Design the right wall of a welding positioner's body. Zero is the tilt axis; x forward, h up, in mm.

- Top: a bearing pad at 45 degrees, its back 125 from the axis, presses with 80 kN. It is 85 wide, its middle 32.5 outside the wall's inner face.
- Pinion cartridge: 120 spigot at (−584, −499), four M10 on a 144 circle, 46 kN.
- Gearbox: 120 spigot at (−741, −782), six M12 on a 180 circle. The two carry meshing gears, 324 apart.
- Edge flanges' inner faces: back sloping 18 degrees from the pad, then radius 440 into x = −1440; front x = −500, then 51 degrees up to the pad, with radius 30 between; the front's flanges stop short of the gear guard. Rail under h = −1015.
- Gear guard: radius 297 round the cartridge, needs backing; M8 at (−805, −278), (−895, −472), (−764, −924).
- Control box at (−1132, −752). From there: M8 at x ±168, h −105 and +168; eight M20 × 1.5 glands in two rows of four, 36 apart, at h −137 from x = −16 forward and at h −175 from x = −34 forward.

Dusty shop. 25 a year.

One flat plate can carry the pad, both gear centres and the control box, so the distance between the two shafts is set in one piece. I use 15 mm S355. The cartridge's 46 kN on a 120 mm bore is 46,000 / (120 × 15) = 26 MPa, and the pad's 80 kN on about 270 mm of edge is 20 MPa. The pad's middle lies 32.5 − 7.5 = 25 mm outside the plate's, which adds 80,000 × 25 / (270 × 15² / 6) = 198 MPa of bending. Even with no help from the flanges that makes 218 MPa, under the steel's yield of 355. The thickness also gives M10 and M8 screws a full thread without nuts.

The outline follows the flanges' inner faces, so they weld against its edge. At the front it bulges out to a 297 mm radius round the cartridge, to back the gear guard where the body's own outline would fall short.

The profile is laser-cut. Welding would pull the gear centres off, so both 120 mm bores are cut undersize and finished in one set-up afterwards. The gearbox bolts pass through 13.5 mm holes; the cartridge, guard, box and gland holes are tapped.

The model, in OpenSCAD:

```openscad
// Right side plate, lying flat: x is forward, y is the height h, and z runs outward from the wall's inner face.

$fn = 96;

CLEAR_M12 = 13.5;  // ISO 273 medium
SHIM = 1;  // between the pad and the bearing's pedestal; chosen at assembly, to set the backlash between the cartridge's pinion and the gear on the tilt axis

function polar(r, angle, about = [0, 0]) = about + r * [cos(angle), sin(angle)];

function circle_of(r, count, first = 0, about = [0, 0]) =
    [for (k = [0 : count - 1]) polar(r, first + 360 * k / count, about)];

// Where the line through p at the angle a crosses the line through q at the angle b.
function meet(p, a, q, b) =
    polar(((q[0] - p[0]) * sin(b) - (q[1] - p[1]) * cos(b)) / sin(b - a), a, p);

SIDE_T = 15;
FLANGE_T = 10;
RAIL_TOP = -1015;
PAD = [300, 85, 20];
PAD_SLOPE = 45;
PEDESTAL_H = 104;
PAD_MID = polar(PEDESTAL_H + SHIM + PAD[2], 180 + PAD_SLOPE);
CROWN = polar(142, 90 + PAD_SLOPE, PAD_MID);
CHIN = polar(PAD[0] / 2, PAD_SLOPE - 90, PAD_MID);
BACK_SLOPE = 18;
BACK_R = 450;
BACK_X = -1450;
NOSE_SLOPE = 51;
FRONT_X = -490;
KNEE_R = 20;
BACK_CENTRE = meet(polar(BACK_R, BACK_SLOPE - 90, CROWN), BACK_SLOPE, [BACK_X + BACK_R, 0], 90);

QUADRANT_M = 12;
QUADRANT_Z = 110;
QUADRANT_PINION_Z = 18;
PINION_WAY = 220.5;
PINION_AT = polar(QUADRANT_M * (QUADRANT_Z + QUADRANT_PINION_Z) / 2, PINION_WAY);
SPUR_M = 6;
WHEEL_Z = 90;
SPUR_PINION_Z = 18;
SPUR_WAY = 241;
SPUR_CENTRES = SPUR_M * (WHEEL_Z + SPUR_PINION_Z) / 2;
TILT_REDUCER_AT = polar(SPUR_CENTRES, SPUR_WAY, PINION_AT);
PILOT_D = 120;
CARTRIDGE_SCREWS = circle_of(72, 4);
REDUCER_BOLTS = circle_of(90, 6);
PEAR_R = 297;
PEAR_TAIL_R = 105;
PEAR_TAIL = 350;
GUARD_TAB = [30, 30, 6];
GUARD_TAB_AT = [[0, 135], [0, 175], [PEAR_TAIL, 265]];
BOX_AT = [-1132, -752];
BOX_SCREWS = [for (x = [-168, 168], y = [-105, 168]) [x, y]];
INNER_GLANDS = [[20, -137], [56, -137], [2, -175], [74, -175], [38, -175], [-16, -137], [-34, -175], [92, -137]];  // two motors, their brakes, the variator, two limit switches, earth

// What both side plates have inside their flanges; the tilt axis is the origin.
module side_outline() {
    inside = BACK_R - FLANGE_T;
    crown = polar(FLANGE_T, BACK_SLOPE - 90, CROWN);
    nose = polar(FLANGE_T, 90 + NOSE_SLOPE, CHIN);
    front = FRONT_X - FLANGE_T;
    knee_r = KNEE_R + FLANGE_T;

    // the knee is the only inner corner
    offset(r = -knee_r) offset(delta = knee_r)
        polygon(concat(
            [
                meet(crown, BACK_SLOPE, PAD_MID, -PAD_SLOPE),
                meet(nose, NOSE_SLOPE, PAD_MID, -PAD_SLOPE),
                meet(nose, NOSE_SLOPE, [front, 0], 90),
                [front, RAIL_TOP],
                [BACK_X + FLANGE_T, RAIL_TOP]
            ],
            [for (a = [180 : -1 : 90 + BACK_SLOPE]) polar(inside, a, BACK_CENTRE)]
        ));
}

function around(centre, places) = [for (p = places) centre + p];

module holes(d, places) {
    for (p = places) translate(p) circle(d = d);
}

GUARD_TABS = [for (t = GUARD_TAB_AT)
    polar((t[0] > 0 ? PEAR_TAIL_R : PEAR_R) + GUARD_TAB[0] / 2, t[1], polar(t[0], SPUR_WAY, PINION_AT))];
RIGHT_TAPS = [
    [8, concat(GUARD_TABS, around(BOX_AT, BOX_SCREWS))],
    [10, around(PINION_AT, CARTRIDGE_SCREWS)],
    [20, around(BOX_AT, INNER_GLANDS)]
];

linear_extrude(height = SIDE_T, convexity = 10)
    difference() {
        union() {
            side_outline();
            translate(PINION_AT) circle(r = PEAR_R, $fn = 360);  // backs the gear guard
        }
        holes(PILOT_D, [PINION_AT, TILT_REDUCER_AT]);
        holes(CLEAR_M12, around(TILT_REDUCER_AT, REDUCER_BOLTS));
        for (tap = RIGHT_TAPS) holes(tap[0], tap[1]);
    }
```
